Close the gear case that drives a robot vacuum's brush roller. Origin: the output axis; z from the case's inner-end face.
- Case rim at z 13.2. Its inner wall follows a line stretched round three circles: radius 13.4 at (0, 0), 18 at (−4.8, 19.4) and 12.4 at (−18.8, 34.3). The wall is 1.8 thick.
- Screw bosses in the case, for 2.6 thread-forming screws: (±16.2, −4.3) and (−11.3, 48.3).
- A 2 mm gear pin at (−4.8, 19.4) ends at z 14.6 and needs support; with the roller jammed it carries up to 18 N, shared with the case.
- The output shaft's tail ends at 15.9 and runs in a bronze bush, 4 x 7 x 3.
- The robot's floor pan starts at z 18.
- Keep grease in and hair out. 50,000 a year.

Pin and bush must stay in line with the case, so the cover locates itself: a rib 0.4 high fits inside the case's wall with 0.1 play. Glass-filled PA6 holds the pin without creeping much. The pin goes 1.4 deep into its seat. The lead-in takes 0.3 of that and the chamfer on the pin's end about 0.35, so it bears on 0.75. Half of 18 N on 2 x 0.75 mm is only 6 MPa.

The plate is 2 mm thick and follows the case's outline, with three lobes for the screws. The bush needs 3 mm of depth, more than the plate has. A round boss, 10.6 across, therefore rises 2.2 above it. The seat is 6.92 across, which grips the 7 mm bush, and its end stays closed against hair and grease. The shaft's tail stops 0.3 short of it. The boss ends at z 17.4, inside the 18 allowed.

Injection moulding forms all of this in a plain two-part mould.

The part in build123d (millimetres):

```python
"""Roller cover."""

import math
from build123d import *

DRAFT = 0.6  # degrees, on moulded faces over 3 high
THIN = 2
CLEAR = 2.9
BOSS = 5.6


def polar(r, angle, about=(0, 0)):
    return about[0] + r * math.cos(math.radians(angle)), about[1] + r * math.sin(math.radians(angle))


def bearing_to(a, b):
    return math.degrees(math.atan2(b[1] - a[1], b[0] - a[0]))


PIN_D = 2
ROLLER_STAGES = [(0.6, 12, 56), (0.8, 20, 30)]
CASE_WALL, CASE_TOP = 1.8, 13.2  # wheel and roller cases, from the outside of the floor
TAIL_SEAT = 6.92


def centres(stage):
    return stage[0] * (stage[1] + stage[2]) / 2


ROLLER_IDLER, ROLLER_MOTOR_ANGLE = polar(centres(ROLLER_STAGES[1]), 104), 43
ROLLER_SHAFTS = [polar(centres(ROLLER_STAGES[0]), ROLLER_MOTOR_ANGLE + 90, ROLLER_IDLER), ROLLER_IDLER, (0, 0)]
ROLLER_CASE_SCREWS = [polar(16.8, -15), polar(16.8, 195), polar(15.8, 62, ROLLER_SHAFTS[0])]


def disc(r, *places):
    with BuildSketch() as sketch:
        with Locations(*(places or [(0, 0)])):
            Circle(r)
    return sketch.sketch


def outline(points, r=0, inset=0):
    """A polygon with corners of radius r, drawn in by inset."""
    if sum(a[0] * b[1] - a[1] * b[0] for a, b in zip(points, [*points[1:], points[0]])) < 0:
        points = points[::-1]
    with BuildSketch() as sketch:
        Polygon(*points, align=None)
        if inset:
            offset(amount=-inset, kind=Kind.INTERSECTION)
        if r:
            fillet(sketch.vertices(), r)
    return sketch.sketch


def belt(*circles, inset=0):
    """The outline stretched round circles (centre, radius), taken anticlockwise."""
    circles = [(centre, r - inset) for centre, r in circles]
    pairs = list(zip(circles, circles[1:] + circles[:1]))
    normals = [bearing_to(a, b) - math.degrees(math.acos((ra - rb) / math.dist(a, b))) for (a, ra), (b, rb) in pairs]
    with BuildSketch() as sketch:
        with BuildLine():
            for k, ((a, ra), (b, rb)) in enumerate(pairs):
                ThreePointArc(*(polar(ra, normals[k - 1] + (normals[k] - normals[k - 1]) % 360 * f, a) for f in (0, 0.5, 1)))
                Line(polar(ra, normals[k], a), polar(rb, normals[k], b))
        make_face()
    return sketch.sketch


def merged(*sketches, less=(), within=None):
    with BuildSketch() as sketch:
        for item in sketches:
            add(item)
        for item in less:
            add(item, mode=Mode.SUBTRACT)
        if within:
            add(within, mode=Mode.INTERSECT)
    return sketch.sketch


def drafted(sketch, z0, z1, draft=None):
    """The sketch at z0, drawn to z1 and narrowing on the way."""
    draft = DRAFT * (abs(z1 - z0) > 3.01) if draft is None else draft
    solids = [Solid.extrude(Pos(0, 0, z0) * face, (0, 0, z1 - z0)) for face in sketch.faces()]
    sides = lambda solid: [face for face in solid.faces() if abs(face.normal_at().Z) < 0.5]
    return Compound([solid.draft(sides(solid), Plane((0, 0, z0), z_dir=(0, 0, z1 - z0)), draft) if draft else solid for solid in solids])


def pad(sketch, z0, z1, draft=None, mode=Mode.ADD):
    add(drafted(sketch, z0, z1, draft).solids(), mode=mode)


def pocket(sketch, z0, z1, draft=None):
    pad(sketch, z0, z1, draft, Mode.SUBTRACT)


def bore(d, z0, z1, *places):
    pocket(disc(d / 2, *places), z0, z1, 0)


def turned(points, rounds=()):
    """A profile of (radius, z) revolved about z; rounds: (corner, radius)."""
    with BuildPart() as part:
        with BuildSketch(Plane.XZ) as profile:
            add(outline(points))
            for corner, r in rounds:
                fillet(profile.vertices().sort_by_distance((*corner, 0))[0], r)
        revolve(axis=Axis.Z)
    return part.part


def seat(d, mouth, floor, *places, lead=0.4):
    """A parallel hole with a lead-in chamfer."""
    profile = [(0, mouth), (d / 2 + lead, mouth), (d / 2, mouth + math.copysign(lead, floor - mouth)), (d / 2, floor), (0, floor)]
    add([at(place) * turned(profile) for place in places or [(0, 0)]], mode=Mode.SUBTRACT)


def at(point, z=0, turn=0):
    return Location((*point, z), (0, 0, turn))


def gear_cover(plan, screws, pins):
    """A plate with a spigot that locates it in the case."""
    pad(merged(plan(0), disc(BOSS / 2, *screws)), CASE_TOP, CASE_TOP + THIN)
    pad(merged(plan(CASE_WALL + 0.1), less=[plan(CASE_WALL + 1.2)]), CASE_TOP, CASE_TOP - 0.4)
    bore(CLEAR, CASE_TOP, CASE_TOP + THIN, *screws)
    seat(PIN_D + 0.04, CASE_TOP, CASE_TOP + 1.45, *pins, lead=0.3)


def roller_plan(inset=0):
    motor, idler, output = zip(ROLLER_SHAFTS, (14.2, 19.8, 15.2))
    return belt(output, idler, motor, idler, inset=inset)


with BuildPart() as part:
    gear_cover(roller_plan, ROLLER_CASE_SCREWS, [ROLLER_IDLER])
    pad(disc(5.3), CASE_TOP + THIN, CASE_TOP + 4.2)
    seat(TAIL_SEAT, CASE_TOP, CASE_TOP + 3)

result = part.part
```
